A stepper motor, 42.3 mm square, 40 mm long and 280 g, drives a belt from behind a vertical aluminium plate. Take the plate's rear face, the shaft's axis and the belt's mid-plane as zero. The shaft stands upright 27 mm behind the face, and the motor's mounting face looks up, 18 mm below the belt. It has a 22 mm pilot and M3 threads on a 31 mm square. The plate offers two M4 threads 29 mm below the belt, seen from behind at 29 mm to the right of the shaft and 30 mm to the left. On that second side an optical switch needs two M2.5 threads, 24 mm from the shaft, 13.5 and 20.5 mm behind the face, in a seat 15.5 mm below the belt. The belt pulls the shaft toward the plate with up to 120 N. A cover closes the space 50.5 mm behind the face. Build 200 a year.

The motor hangs under a horizontal shelf whose front edge turns down against the plate: one bend in 2.5 mm DC01 steel, laser cut and zinc finished. The belt's pull then presses the leg's upper edge against the plate. It acts 19.5 mm above that edge, and the M4 screws sit 9.5 mm below it, so it also pulls on them: 120 × 19.5 / 9.5 = 246 N, or 123 N each, which an M4 screw bears easily.

It is 71 mm wide, so that both M4 screws sit beside the motor's body, where a driver reaches them. The inside bend radius is 1.5 mm, and the motor stays 3.35 mm off the leg. The rear edge ends 1 mm before the cover.

The pull acts 16.75 mm above the middle of the sheet: 120 × 16.75 = 2,010 N mm. Across the 22.2 mm pilot hole 48.8 mm of width remains, or 50.8 mm³, so the stress is 40 MPa. The thickness also gives the switch's M2.5 screws more than five turns of thread, so they need no nuts.

The part in build123d (millimetres):

```python
"""Motor shelf. x runs forward to the plate, whose rear face is at x = 52, and z runs up; the shaft's axis is at x = 25, y = 43, and the belt's mid-plane at z = 66."""

from build123d import *

CLEAR = {2.5: 2.9, 3: 3.4, 4: 4.5, 5: 5.5}
COLUMN_X = 68
FRONT_T = 4
WEB_X = COLUMN_X - FRONT_T
STEEL_T, STEEL_R = 2, 1.5  # a sheet in front of the plate, and the inside bend radius, which the shelf shares
ROOT_T = 10
ROOT_X = WEB_X - STEEL_T - ROOT_T
X_MOTOR = (25, 43)
X_FACE_Z = 48
SHELF_T, SHELF_Y, SHELF_BACK, SHELF_LEG_Z, SHELF_SCREWS = 2.5, (8, 79), 2.5, 29, [(14, 37), (73, 37)]
X_SWITCH = (42, 67)
BIG_MOTOR = (42.3, 40, 31)
PILOT_SEAT = 22.2
SWITCH_HOLES = (-3.5, -10.5)
CUT = Mode.SUBTRACT
LOW = (Align.CENTER, Align.CENTER, Align.MIN)
HIGH = (Align.CENTER, Align.CENTER, Align.MAX)


def across_x(x):
    """A plane at x whose points are (y, z)."""
    return Plane.YZ.offset(x)


def across_y(y):
    """A plane at y whose points are (x, z); it faces -y."""
    return Plane.XZ.offset(-y)


def level(z):
    return Plane.XY.offset(z)


def grid(centre, size):
    return [(centre[0] + i * size[0] / 2, centre[1] + j * size[1] / 2) for i in (-1, 1) for j in (-1, 1)]


def block(xs, ys, zs, mode=Mode.ADD):
    with Locations((sum(xs) / 2, sum(ys) / 2, sum(zs) / 2)):
        return Box(*(abs(b - a) for a, b in (xs, ys, zs)), mode=mode)


def pins(plane, points, d, length, mode=Mode.ADD):
    """Cylinders that stand on the plane; a negative length goes into it."""
    with Locations(plane), Locations(*points):
        Cylinder(d / 2, abs(length), align=LOW if length > 0 else HIGH, mode=mode)


def holes(plane, points, d, length):
    pins(plane, points, d, length, CUT)


def fold(plane, corner, quadrant, length, thickness=STEEL_T):
    """A right-angled bend in folded steel: the quarter ring inside an outer corner of the plane."""
    outer = STEEL_R + thickness
    with BuildSketch(plane, mode=Mode.PRIVATE) as s:
        with Locations((corner[0] - quadrant[0] * outer, corner[1] - quadrant[1] * outer)):
            Circle(outer)
            Circle(STEEL_R, mode=CUT)
            Rectangle(outer, outer, align=tuple(Align.MIN if q > 0 else Align.MAX for q in quadrant), mode=Mode.INTERSECT)
    extrude(s.sketch, length, dir=plane.z_dir)


X_SWITCH_SCREWS = [(X_SWITCH[0] + x, X_SWITCH[1]) for x in SWITCH_HOLES]


def motor_holes(centre, size):
    """For a motor's pilot and its four screws."""
    with BuildSketch(mode=Mode.PRIVATE) as s:
        for points, d in (([centre], PILOT_SEAT), (grid(centre, [size[2]] * 2), CLEAR[3])):
            with Locations(*points):
                Circle(d / 2)
    return s.sketch


SHELF_TOP, SHELF_BEND = X_FACE_Z + SHELF_T, STEEL_R + SHELF_T

with BuildPart() as p:
    block((SHELF_BACK, ROOT_X - SHELF_BEND), SHELF_Y, (X_FACE_Z, SHELF_TOP))
    fold(across_y(SHELF_Y[1]), (ROOT_X, SHELF_TOP), (1, 1), SHELF_Y[1] - SHELF_Y[0], SHELF_T)
    block((ROOT_X - SHELF_T, ROOT_X), SHELF_Y, (SHELF_LEG_Z, SHELF_TOP - SHELF_BEND))
    extrude(level(X_FACE_Z) * motor_holes(X_MOTOR, BIG_MOTOR), SHELF_T, mode=CUT)
    holes(level(X_FACE_Z), X_SWITCH_SCREWS, 2.5, SHELF_T)
    holes(across_x(ROOT_X), SHELF_SCREWS, CLEAR[4], -SHELF_T)

result = p.part
```
